- One of four plates that hang a 4.5 kg box on an outside wall. 80,000 a year.
- Each ships hidden behind the box, and the installer swings it out past the edge.
- Datum: its pivot on the box's back. The box's edge is 35.5 mm away upward and 31 mm sideways.
- Pivot: a 4.8 mm tapping screw, head 9.1 x 3.9, over a 0.5 mm spring washer, 10 across.
- The box's back has a hollow there, 4.5 deep, 12.4 across its floor, with 45 degree sides.
- The box should lie close to the wall, so nothing may stand out behind the plate.
- Wall screw: 6 mm, with some room for badly drilled holes.
- Load: 22 N down and about 5 N away from the wall.

The pivot screw's head is the problem: left on the surface it would hold the box off the wall. A dimple 4.5 mm deep sinks it, since head and washer take 3.9 + 0.5 = 4.4 mm. The dimple also nests in the box's hollow and locates the plate as it turns.

The plate is stamped from 1.52 mm mild steel in one die, which pierces, dimples and blanks it, and is then zinc plated. It is 28 mm wide with rounded corners.

The wall slot's centre is 46 mm from the pivot, 10.5 mm beyond the box's upper edge and 15 mm beyond its side. The slot is 13 x 7 mm, so a 6 mm screw has room to shift along it.

Bending is slight: 5 N × 46 mm over a 28 x 1.52 mm section gives about 21 MPa.

The model, in CadQuery:

```python
"""Wall plate. The pivot is at x = y = 0. The side toward the wall lies on z = 0, z points into the box, and the box's back is at z = PLATE_T."""

import cadquery as cq

PLATE_T, PLATE_W, PLATE_REACH, PLATE_SLOT, PLATE_HOLE = 1.52, 28, 46, (13, 7), 5.3
DIMPLE_D = 12
DIMPLE_H = 4.5

plate = (
    cq.Workplane("XY")
    .center(0, PLATE_REACH / 2)
    .rect(PLATE_W, PLATE_REACH + PLATE_W)
    .extrude(PLATE_T)
    .edges("|Z")
    .fillet(PLATE_W / 4)
    .faces(">Z")
    .workplane(origin=(0, PLATE_REACH, 0))  # for a 6 mm wall screw
    .slot2D(*PLATE_SLOT, angle=90)
    .cutThruAll()
)

# the dimple sinks the screw's head
dimple = cq.Workplane(obj=cq.Solid.makeCone(DIMPLE_D / 2 + DIMPLE_H, DIMPLE_D / 2, DIMPLE_H))
plate = plate.union(dimple.translate((0, 0, PLATE_T))).cut(dimple)
plate = plate.faces(">Z").workplane(origin=(0, 0, 0)).hole(PLATE_HOLE)

result = plate
```
